- Closes the dust room of a robot vacuum's tank, and carries the filter's frame below it.
- Datum: the tank's flat top, at the middle of the opening's front edge.
- Opening: 160 mm wide, 74.1 deep. Both rear corners are cut off, 34 along the width by 15 deep. All corners are then rounded, radius 4.5.
- A stretched rubber ring, 3 mm high, must be held in the gap to the opening's wall.
- The filter is 100 × 42, from 18.6 to 60.6 behind the datum, and must stop 6 mm below it. The frame round it is PC and is joined airtight to the lid.
- Above the datum 3 mm are free.
- The tank's left side is 103.3 from the middle at the top; a finger must find a hold there. A rail runs along this side, its top 4.9 mm below the datum, and reaches out to 106.4. The robot's wall beside it is 107.3 from the middle.
- Inside, pressure falls by up to 5 kPa.
- Rinsed under the tap weekly. 100,000 a year.

Suction works for this lid: 5 kPa on about 114 cm² pulls it down with 57 N. It therefore needs no latch, only a seal and enough stiffness. A plate 2 mm thick rests 1.8 mm over the opening's edge. Taken as simply supported over the 74 mm span, it sees about 0.62 × 0.005 × 74² / 2² = 4 MPa.

PC takes this and the rinsing, and it can be welded to a frame of the same plastic.

A rim 1.5 mm thick hangs 2 mm inside the wall. At its foot a ledge reaches out to 0.5 from the wall. Between plate and ledge lies a groove 3.4 mm high, which keeps the 3 mm ring on when the lid is pulled. Four slides in the mould form it.

Three ribs under the plate reach down 6 mm. They locate the frame before welding, but only while the fixture holds it to the left, as no rib stops it toward the right. The filter stops on them. On the left an ear runs out 2.7 mm past the tank's side, and stays 1.3 mm clear of the robot's wall. The rail leaves 4.9 mm under it: a fingernail can lift it there, but a whole fingertip does not fit in. So the hold for a finger is missed as drawn. The tank's rail must be interrupted for 22 mm under the middle of the ear, so that a fingertip reaches it from below; the rail's new ends are bevelled, so that the tank still slides in. The plate ends 2 mm above the tank, within the 3 allowed.

CAD program (OpenSCAD, mm):

```openscad
// Tank lid. The brief's datum lies at (0, 59.9, 68); +x points to the left, +y to the rear, +z up.

$fn = 96;
eps = 0.01;

WALL = 2;
DRAFT = 0.6;  // degrees, on the ribs and the rim
BAY_X = 104.5;
TANK_TOP = 68;
DUST = [[80, 59.9], [80, 119], [46, 134]];
DUST_R = 4.5;

// the rim's faces from the bin's wall, and its foot
outer = 2;
inner = 3.5;
foot = 63.4;
// the ledge that keeps the seal on
ledge = 0.5;
groove = 64.6;

// the filter's frame
x0 = -50;
x1 = 50;
y0 = 78.5;
y1 = 120.5;
FILTER_TOP = 62;

// An outline from its left half.
function whole(half) =
    concat(half, [for (i = [len(half) - 1 : -1 : 0]) [-half[i][0], half[i][1]]]);

module rect(x0, x1, y0, y1) {
    translate([x0, y0]) square([x1 - x0, y1 - y0]);
}

module dust_plan(more = 0) {
    offset(r = DUST_R + more) offset(delta = -DUST_R) polygon(whole(DUST));
}

// Extrudes a convex outline down from start to end; it narrows on the way by taper.
module pad(start, end, taper = DRAFT) {
    hull() {
        translate([0, 0, start - eps]) linear_extrude(eps) children();
        translate([0, 0, end]) linear_extrude(eps)
            offset(delta = -(start - end) * tan(taper)) children();
    }
}

module cover() {
    translate([0, 0, TANK_TOP]) linear_extrude(WALL) {
        dust_plan(1.8);
        // a fingernail lifts it by the ear
        offset(r = 3) offset(delta = -3) rect(DUST[0][0] - 4, BAY_X + 1.5, 66, 96);
    }
}

module rim() {
    difference() {
        pad(TANK_TOP + 0.5, groove - eps) dust_plan(-outer);
        pad(TANK_TOP + 0.5 + eps, groove - 2 * eps, -DRAFT) dust_plan(-inner);
    }
    translate([0, 0, foot]) linear_extrude(groove - foot) difference() {
        dust_plan(-ledge);
        dust_plan(0.04 - inner);
    }
}

// these ribs locate the filter's frame, and the filter stops on them
module ribs() {
    pad(TANK_TOP + 0.5, FILTER_TOP) rect(x0 + 1, x1 - 6, y1 - 1.2, y1 + 0.1);
    pad(TANK_TOP + 0.5, FILTER_TOP) rect(x0 + 1, 10, y0 - 0.1, y0 + 1.2);
    pad(TANK_TOP + 0.5, FILTER_TOP) rect(x0 - 0.1, x0 + 1.2, y0 + 4, y1 - 4);
}

union() {
    cover();
    rim();
    ribs();
}
```
